Front upper cover for a humanoid's trunk. Coordinates start at the waist's output face: x sideways, y back, z up.

It meets the back cover on the plane y = 25 and the belly cover along a line through (±30, 149), (±46, 130) and (±76, 86) in x and z. Two M3 posts end at x = ±84, y = -36, z = 160. It must clear:

- shoulder barrels, 75 mm across, at y 25, z 226, which come out through the sides;
- the neck's collar, half width 64 mm at z 236 and 53 at z 285;
- two lifting bosses, 11 mm across, at x = ±76, y 25, up to z 291;
- computers that reach forward to y = -42, up to z 208;
- the trunk's cast frame, whose front rim lies at y = -10 and reaches x = ±104 and z 262.

A round screen, 52 mm across, sits at y = -80, z = 189. It is held by a bezel, 60 mm across, which is glued to the front of this cover. Four microphones, which users may add at z 227, need to hear. It comes off for service. Make 400 a year.

What is asked for is a large, light skin with many openings that one person can lift off. I mould it in PC-ABS, 2.5 mm thick. The body is widest at y = 25, exactly where the back cover begins, so the chest draws straight forward out of a two-part tool.

Two M3 screws hold it, sunk in drafted wells with 2 mm floors that land on the posts. The shoulder holes are 77 mm, 1 mm clear of the barrels all round. Behind the collarbone recesses the skin passes the frame's rim by 0.5 mm. The screen's hole is 52.6 mm, in a conical recess whose floor, 60.6 mm across, takes the bezel. Seams to the back and belly covers are 0.4 mm.

Two details come from moulding. Where the neck's opening and the collarbone recesses would run out to a feather edge, I cut a blunt land, so that the plastic fills it. The rim opposite the back cover's gate is relieved by 0.5 mm, so that the gate's stub can't hold the seam open.

The part in FreeCAD (millimetres):

```python
"""Chest."""

import math
import FreeCAD as App
import Part
from FreeCAD import Vector

SHOULDER = Vector(140, 25, 226)
NECK = Vector(0, 25, 309)
COVER_WALL = 2.5
DRAFT = 1.5
SEAM = 0.4  # between neighbouring covers
FAR = 450  # reaches through any piece
CLEAR = {2.5: 2.9, 3: 3.4, 4: 4.5, 5: 5.5}  # ISO 273 medium
X, Z = Vector(1, 0, 0), Vector(0, 0, 1)
# sketches in (y, z) with +x out, and in (x, z) with -y out
SIDE, FRONT = App.Placement(Vector(), App.Rotation(Vector(1, 1, 1), 120)), App.Placement(Vector(), App.Rotation(X, 90))
CHEST_FACETS = ((54, 25, 299), (130, 25, 272), (131, 25, 182), (100, 25, 140),
                (38, -56, 255), (70, -30, 274), (122, -18, 262), (124, -36, 232), (122, -38, 180), (34, -80, 226), (36, -87, 160), (60, -76, 146),
                (50, 84, 284), (120, 72, 258), (120, 80, 186), (72, 118, 240), (72, 118, 150))
RIB_FACETS = ((127, 25, 200), (108, 25, 92), (93, 25, 20), (60, 25, -1),
              (100, -30, 200), (96, -42, 92), (78, -40, 22), (44, -44, 1), (36, -84, 170), (62, -80, 96), (18, -86, 90), (42, -76, 20),
              (102, 80, 200), (90, 80, 92), (78, 78, 22), (50, 76, 0.5), (68, 117, 200), (67, 117, 20))
TORSO_BLEND = 9
BELLY_LINE = ((30, 149), (46, 130), (76, 86), (150, 78), (150, -20))  # where the chest ends
CLAVICLE = ((70, 276), (116, 262), (116, 255), (66, 260))
CLAVICLE_LAND, CLAVICLE_LAND_AT = ((71, 273), (71, 279), (108, 268), (108, 262)), 22  # blunts the recess's upper lip
NECK_LAND = ((7.5, 257.2), (22, 261.7), (29.5, 267), (35, 275), (40, 279.8), (46, 288))  # blunts the lip before the collar
CHEST_GATE_Z, GATE_RELIEF = 182, (13, 0.5)  # length, depth
MICROPHONES, MICROPHONE_D = tuple((x, 227) for x in (-46, -27, 27, 46)), 2.5  # their holes in the chest
CHEST_HEM, CHEST_HEM_H = ((50, 136), (82.5, 96.5), (150, 89), (150, 60), (50, 60)), 1.2  # a raised lip along the chest's lower edge, on each side
EYE_SPOTS, EYE_Z, EYE_BOSS = ((-76, SHOULDER.y), (76, SHOULDER.y)), 291, 11  # lifting eyes
SCREEN_AT, SCREEN_D, BEZEL_D = Vector(0, -80, 189), 46, 60
COLLAR_ROWS = ((236, -64, 64, -65, 88, 2.3), (262, -60, 60, -52, 82, 2.3), (285, -53, 53, -33, 76, 2.15), (308, -48, 48, -23, 73, 2))
CRADLE_R = 37.5
COVER_POST = Vector(84, -36, 160)  # mirrored in x


def whole(half):
    """A half outline and its mirror image."""
    return (*half, *((-u, v) for u, v in reversed(half)))


def rounds(plane, start, end, d, spots=((0, 0),), draft=0):
    """Round bosses or pins on the plane; with draft they widen from start to end."""
    length = end - start
    wide = d / 2 + length * math.tan(math.radians(draft))
    pins = []
    for u, v in spots:
        base = Vector(u, v, start)
        pin = Part.makeCone(d / 2, wide, length, base) if draft else Part.makeCylinder(d / 2, length, base)
        pin.rotate(base, Z, math.degrees(math.atan(0.3)))
        pins.append(pin.transformed(plane.toMatrix()))
    return pins


def grown(corners, by):
    """A polygon with its sides moved outward, anticlockwise."""
    points = [Vector(u, v, 0) for u, v in corners]
    if sum(a.cross(b).z for a, b in zip(points, points[1:] + points[:1])) < 0:
        points.reverse()
    normals = [(b - a).normalize().cross(Z) for a, b in zip(points, points[1:] + points[:1])]
    return [p + (m + n) * (by / (1 + m.dot(n))) for p, m, n in zip(points, normals[-1:] + normals, normals)]


def profile(corners, level, radius=0, grow=0):
    points = [p + Z * level for p in grown(corners, grow)]
    if not radius:
        return Part.makePolygon(points + points[:1])
    arcs = []
    for before, p, after in zip(points[-1:] + points, points, points[1:] + points[:1]):
        u, v = (p - before).normalize(), (after - p).normalize()
        c = u.dot(v)
        reach = radius * math.sqrt((1 - c) / (1 + c))
        middle = p + (v - u).normalize() * (radius * (math.sqrt(2 / (1 + c)) - 1))
        arcs.append((p - u * reach, middle, p + v * reach))
    edges = []
    for arc, following in zip(arcs, arcs[1:] + arcs[:1]):
        edges += [Part.Arc(*arc).toShape(), Part.LineSegment(arc[2], following[0]).toShape()]
    return Part.Wire(edges)


def prism(plane, start, end, corners, radius=0, grow=0, flare=0):
    """A polygon with round corners, between two levels of the plane; flare widens it toward the end."""
    wires = [profile(corners, start, radius, grow), profile(corners, end, radius, grow + flare)]
    return Part.makeLoft(wires, True, True).transformed(plane.toMatrix())


def oblong(width, height, at=(0, 0)):
    return tuple((at[0] + u * width / 2, at[1] + v * height / 2) for u, v in ((-1, -1), (1, -1), (1, 1), (-1, 1)))


def half_section(row, mid):
    """The front half of the outline of a row, up to the parting at y = mid. Fullness 2 is an ellipse and 5 nearly square."""
    z, x0, x1, y0, y1, n = row
    high = y0 - mid
    k, centre, half = (8 * 2 ** (-1 / n) - 4) / 3, (x0 + x1) / 2, (x1 - x0) / 2
    leaning = half - min(k * abs(high) * math.tan(math.radians(DRAFT)), half / 8)
    poles = [(half, 0), (leaning, k), (k * leaning, 1), (-k * leaning, 1), (-leaning, k), (-half, 0)]
    poles = [Vector(centre + a, mid + high * b, z) for a, b in poles]
    curve = Part.BSplineCurve()
    curve.buildFromPolesMultsKnots(poles, [4, 2, 4], [0, 1, 2], False, 3)
    return Part.Wire([curve.toShape(), Part.LineSegment(poles[-1], poles[0]).toShape()])


def even(rows, count=26):
    """Rows at even steps, on curves that pass through the given ones without overshooting."""
    steps = [math.hypot(b[0] - a[0], max(abs(v - u) for u, v in zip(a[1:5], b[1:5]))) for a, b in zip(rows, rows[1:])]
    rates = [[(v - u) / h for u, v in zip(a, b)] for a, b, h in zip(rows, rows[1:], steps)]
    slopes = [rates[0], *([2 * p * q / (p + q) if p * q > 0 else 0 for p, q in zip(a, b)] for a, b in zip(rates, rates[1:])), rates[-1]]
    for i in range(count):
        s, k = i * sum(steps) / (count - 1), 0
        while k < len(steps) - 1 and s > steps[k]:
            s, k = s - steps[k], k + 1
        t, h = s / steps[k], steps[k]
        yield [(1 + 2 * t) * (1 - t) ** 2 * a + t * (1 - t) ** 2 * h * p + t * t * (3 - 2 * t) * b + t * t * (t - 1) * h * q
               for a, b, p, q in zip(rows[k], rows[k + 1], slopes[k], slopes[k + 1])]


def lofted(rows, inset, mid):
    """The front half of a smooth body through rows. It lies inset under the skin, and runs past the parting and the open ends."""
    near = [(rows[max(k - 1, 0)], rows[min(k + 1, len(rows) - 1)]) for k in range(len(rows))]
    rows = [[r[0], *(r[i] + inset * math.hypot(1, min(abs((b[i] - a[i]) / (b[0] - a[0])), 1.5)) * (1 if i % 2 else -1) for i in range(1, 5)), r[5]] for r, (a, b) in zip(rows, near)]
    past = math.copysign(0.2, rows[-1][0] - rows[0][0]) * inset
    rows[0][0] -= past
    rows[-1][0] += past
    return Part.makeLoft([half_section(r, mid + inset * 0.2) for r in even(rows)], True, False, False, 8)


def convex_hull(points):
    """The convex solid with flat faces around the points."""
    sides = {}
    for i, a in enumerate(points):
        for j, b in enumerate(points[:i]):
            for c in points[:j]:
                normal = (b - a).cross(c - a)
                if normal.Length < 1e-6:
                    continue
                normal.normalize()
                heights = [(p - a).dot(normal) for p in points]
                if max(heights) < 1e-6 or min(heights) > -1e-6:
                    sides[tuple(k for k, h in enumerate(heights) if abs(h) < 1e-6)] = normal
    faces = []
    for side, normal in sides.items():
        corners = [points[k] for k in side]
        centre = Vector()
        for p in corners:
            centre = centre + p * (1 / len(corners))
        u = (corners[0] - centre).normalize()
        v = normal.cross(u)
        corners.sort(key=lambda p: math.atan2((p - centre).dot(v), (p - centre).dot(u)))
        faces.append(Part.Face(Part.makePolygon(corners + corners[:1])))
    return Part.Solid(Part.Shell(faces))


def faceted(facets, blend, inset, parting):
    """A body of flat facets through corner points, mirrored in x, with blended edges. It is widest at the parting: (axis number, level)."""
    points = [list(p) for p in sorted({(s * x, y, z) for x, y, z in facets for s in (1, -1)})]
    axis, level = parting
    for i in range(3):
        low, high = min(p[i] for p in points), max(p[i] for p in points)
        mid = level if i == axis else (low + high) / 2
        for p in points:
            p[i] -= blend * (p[i] - mid) / (high - mid if p[i] > mid else mid - low)
    core = convex_hull([Vector(*p) for p in points])
    return core.makeOffsetShape(blend - inset, 1e-4, inter=True)


WELL_FLOOR, WELL_D = 2, 6.6  # sunk seats for the covers' M3 screws


def well_bosses(plane, level, spots):
    return rounds(plane, level, level + 60, WELL_D + 3.6, spots, 1)


def well_holes(plane, level, spots):
    return rounds(plane, level + WELL_FLOOR, level + 60, WELL_D, spots, 1) + rounds(plane, level - 1, level + 3, CLEAR[3], spots)


TORSO_PARTING = (1, SHOULDER.y)
SCREEN_PLANE = App.Placement(SCREEN_AT, FRONT.Rotation)


def post_spots(post):
    return (-post.x, post.z), (post.x, post.z)


def rib_form(inset):
    return faceted(RIB_FACETS, TORSO_BLEND, inset, TORSO_PARTING)


def chest_form(inset):
    form = faceted(CHEST_FACETS, TORSO_BLEND, inset, TORSO_PARTING).fuse(rib_form(inset)).removeSplitter()
    form = form.cut(rounds(SCREEN_PLANE, -inset, 20, BEZEL_D + 0.6 + inset, draft=30))
    for hand in (1, -1):
        form = form.cut(prism(FRONT, 13 - inset, 70, [(hand * x, z) for x, z in CLAVICLE], 2.5 + inset, inset, flare=2))
    return form


def gate_relief(y, z):
    """In the rim at y of a front cover, opposite its neighbour's gate."""
    length, depth = GATE_RELIEF
    return prism(FRONT, SEAM / 2 + depth - y, -y, oblong(FAR, length, (-FAR / 2, z)), flare=depth)


def torso_cover(hems, windows):
    """The cover in front of the parting."""
    well = (FRONT, -COVER_POST.y, post_spots(COVER_POST))
    room = chest_form(COVER_WALL).cut(well_bosses(*well))
    before = Part.makeBox(2 * FAR, FAR + SHOULDER.y - SEAM / 2, 2 * FAR, Vector(-FAR, -FAR, -FAR))
    cover = chest_form(0).common(before).cut(room)
    cover = cover.fuse(hems).removeSplitter()
    cover = cover.cut(belly_zone(SEAM))
    cover = cover.cut(windows + well_holes(*well))
    return cover.cut(gate_relief(SHOULDER.y, CHEST_GATE_Z))


def belly_zone(grow):
    return prism(FRONT, -SHOULDER.y - 1, 100, whole(BELLY_LINE), 4, grow - 2, flare=2.4)


def limb_openings():
    return [lofted(COLLAR_ROWS, -1.5 * SEAM, NECK.y + 1), *rounds(SIDE, 116, 150, 2 * CRADLE_R + 2, [(SHOULDER.y, SHOULDER.z)]),
            *rounds(SIDE, -150, -116, 2 * CRADLE_R + 2, [(SHOULDER.y, SHOULDER.z)]), *rounds(App.Placement(), EYE_Z - 20, EYE_Z + 10, EYE_BOSS + 1, EYE_SPOTS)]


front = SEAM / 2 - SHOULDER.y
skin = rib_form(-CHEST_HEM_H).cut(rib_form(COVER_WALL / 2))
hems = [skin.common(prism(FRONT, front, 100, [(hand * x, z) for x, z in CHEST_HEM], 3, 1, flare=-2)) for hand in (1, -1)]
holes = limb_openings() + rounds(SCREEN_PLANE, -6, 1, SCREEN_D + 6.6) + rounds(FRONT, 66, 84, MICROPHONE_D, MICROPHONES, 0.5)
chest = torso_cover(hems, holes)

lips = []
for level, rise in ((5, 0.4), (62, -0.6)):
    points = [Vector(x, -level, z + rise) for x, z in whole(NECK_LAND[::-1])]
    lip = Part.BSplineCurve()
    lip.interpolate(points)
    lips.append(Part.Wire([lip.toShape(), Part.LineSegment(points[-1], points[0]).toShape()]))
chest = chest.cut(Part.makeLoft(lips, True, True))
chest = chest.cut([prism(FRONT, CLAVICLE_LAND_AT, 30, [(hand * x, z) for x, z in CLAVICLE_LAND], flare=0.4) for hand in (1, -1)])

result = chest.removeSplitter()
Part.show(result)
```
